One shaft carries the cutter, the bearings and the rotor of a 25,000 rpm milling spindle. Heights are from the nose tip, in mm.

- Collet: ISO 15488 ER25, mouth 25, 16° included, at least 29 deep. Its nut is M30 x 1, 14 long; a 27 mm spanner, 5 thick, works behind it. Shanks to 16 mm reach 55 deep.
- M35 x 1 locknut at 21 to 29, seal to 35.
- Front bearings, bore 35, at 35 to 45 and 59 to 69; shoulder 41.
- Rotor pack, bore 25 (24.98 at its ends), at 84 to 192; goes on hot from the rear against a stop.
- Rear bearing, bore 20, at 208 to 220; shoulder at most 26. A ring follows to 238, then an M20 x 1 nut 8 long.
- Load: 500 N radial and axial at the tip, 3.2 Nm.
- 300 a year.

Runout and wear of the collet seat matter more than strength. I use 31CrMoV9: nitriding gives a hard skin at a temperature that hardly distorts it. The shaft is turned and milled soft, nitrided, ground between centres, and last the cone is ground true to the journals.

Diameters step down both ways from a 41 mm collar, so the front bearings slide on from the nose, and the rotor and the rear bearing from the rear. The bearing journals are 0.002 mm over their bores. The rotor seat is 25.03 mm, for a shrink fit, against a 32 mm shoulder.

Grooves 0.8 mm deep with a 1 mm radius free the grinding wheel at the shoulders. The one beside the rotor leaves 23.4 mm; the rear bearing's 160 N, 129 mm away, bends it to 16 MPa. Behind the 29 mm cone a 16.5 mm bore to 55 mm clears long shanks. The spanner flats are 6 mm long, 27 mm across, with 0.5 mm corner radii.

CAD program (OpenSCAD, mm):

```openscad
// Shaft.

$fn = 96;

CORE_L = 80;
ROTOR_BORE = 25;
BALANCE_L = 14;
FRONT_ID = 35;
FRONT_W = 10;
FRONT_INNER = 41;
REAR_ID = 20;
REAR_W = 12;
SEAL_W = 6;
SPACER_L = 14;
NUT_T = 8;
ROTOR_SHRINK = 0.03;
JOURNAL_FIT = 0.002;  // over the bore that is marked on each bearing
FRONT_JOURNAL = FRONT_ID + JOURNAL_FIT;
REAR_JOURNAL = REAR_ID + JOURNAL_FIT;
ROTOR_SEAT = ROTOR_BORE + ROTOR_SHRINK;
NOSE_D = 30;
NOSE_THREAD_L = 14;
CONE_D = 25;
CONE_ANGLE = 8;
CONE_L = 29;
CONE_END_D = CONE_D - 2 * CONE_L * tan(CONE_ANGLE);
SHANK_D = 16.5;  // room for shanks to 16; those to 20 end inside their collet
SHANK_L = 55;
FLATS = 27;  // for the spanner 5 thick that comes with it
FLATS_Z = NOSE_THREAD_L;
FLATS_L = 6;
FLATS_R = 0.5;
COLLAR_L = 6;
ROTOR_SHOULDER = 32;
REAR_SHOULDER = 24;
RELIEF_R = 1;
RELIEF_DEPTH = 0.8;
RELIEF_OFF = 1.1;  // middle from a shoulder
CENTRE_D = 5;  // 60 degree centre hole at the rear end
CENTRE_DEPTH = CENTRE_D / 2 / tan(30);
TARGET_L = 18;
SEAL_Z = 29;
CORE_Z = 98;
REAR_BEARING_Z = 208;
NUT_Z = SEAL_Z - NUT_T;
SPACER_Z = SEAL_Z + SEAL_W + FRONT_W;
FRONT_BEARING_Z = [SPACER_Z - FRONT_W, SPACER_Z + SPACER_L];
COLLAR_Z = FRONT_BEARING_Z[1] + FRONT_W;
ROTOR_Z = CORE_Z - BALANCE_L;
ROTOR_TOP = CORE_Z + CORE_L + BALANCE_L;
TARGET_Z = REAR_BEARING_Z + REAR_W;
REAR_NUT_Z = TARGET_Z + TARGET_L;
SHAFT_L = REAR_NUT_Z + NUT_T + 0.5;

// Half section of a round piece through [diameter, height] points.
module section(points) {
    polygon([for (p = points) [p[0] / 2, p[1]]]);
}

// Half section of relief grooves, each given by the diameter that it lies in and its middle.
module reliefs(centres) {
    for (c = centres)
        translate([c[0] / 2 - RELIEF_DEPTH + RELIEF_R, c[1]])
            circle(RELIEF_R);
}

SHAFT_FRONT = [
    [NOSE_D - 2, 0], [NOSE_D, 1], [NOSE_D, FLATS_Z + FLATS_L], [FRONT_ID, NUT_Z + 0.2],
    [FRONT_ID, SEAL_Z - 0.5], [FRONT_JOURNAL, SEAL_Z + 0.5], [FRONT_JOURNAL, COLLAR_Z], [FRONT_INNER, COLLAR_Z]
];
SHAFT_REAR = [
    [FRONT_INNER, COLLAR_Z + COLLAR_L], [ROTOR_SHOULDER, COLLAR_Z + 2 * COLLAR_L], [ROTOR_SHOULDER, ROTOR_Z],
    [ROTOR_SEAT, ROTOR_Z], [ROTOR_SEAT, ROTOR_TOP], [REAR_SHOULDER, ROTOR_TOP + 1.5],
    [REAR_SHOULDER, REAR_BEARING_Z], [REAR_JOURNAL, REAR_BEARING_Z],
    [REAR_JOURNAL, REAR_NUT_Z - 0.5], [REAR_ID, REAR_NUT_Z + 0.5],
    [REAR_ID, SHAFT_L - 0.7], [REAR_ID - 1.4, SHAFT_L]
];
SHAFT_BORE = [
    [CENTRE_D, SHAFT_L], [0, SHAFT_L - CENTRE_DEPTH],
    [0, SHANK_L + 3], [SHANK_D, SHANK_L], [SHANK_D, CONE_L], [CONE_END_D, CONE_L], [CONE_D, 0]
];
FRONT_RELIEFS = [[FRONT_ID, SEAL_Z], [FRONT_ID, COLLAR_Z - RELIEF_OFF]];
REAR_RELIEFS = [
    [REAR_ID, REAR_NUT_Z], [REAR_ID, REAR_BEARING_Z + RELIEF_OFF], [ROTOR_BORE, ROTOR_Z + RELIEF_OFF]
];

module flats() {
    rotate([90, 0, 90])
        linear_extrude(2 * NOSE_D, center = true)
            for (side = [-1, 1])
                translate([side * (FLATS + FLATS_L) / 2, FLATS_Z + FLATS_L / 2])
                    offset(r = FLATS_R)
                        square(FLATS_L - 2 * FLATS_R, center = true);
}

module shaft() {
    difference() {
        rotate_extrude()
            difference() {
                section(concat(SHAFT_FRONT, SHAFT_REAR, SHAFT_BORE));
                reliefs(concat(FRONT_RELIEFS, REAR_RELIEFS));
            }
        flats();
    }
}

shaft();
```
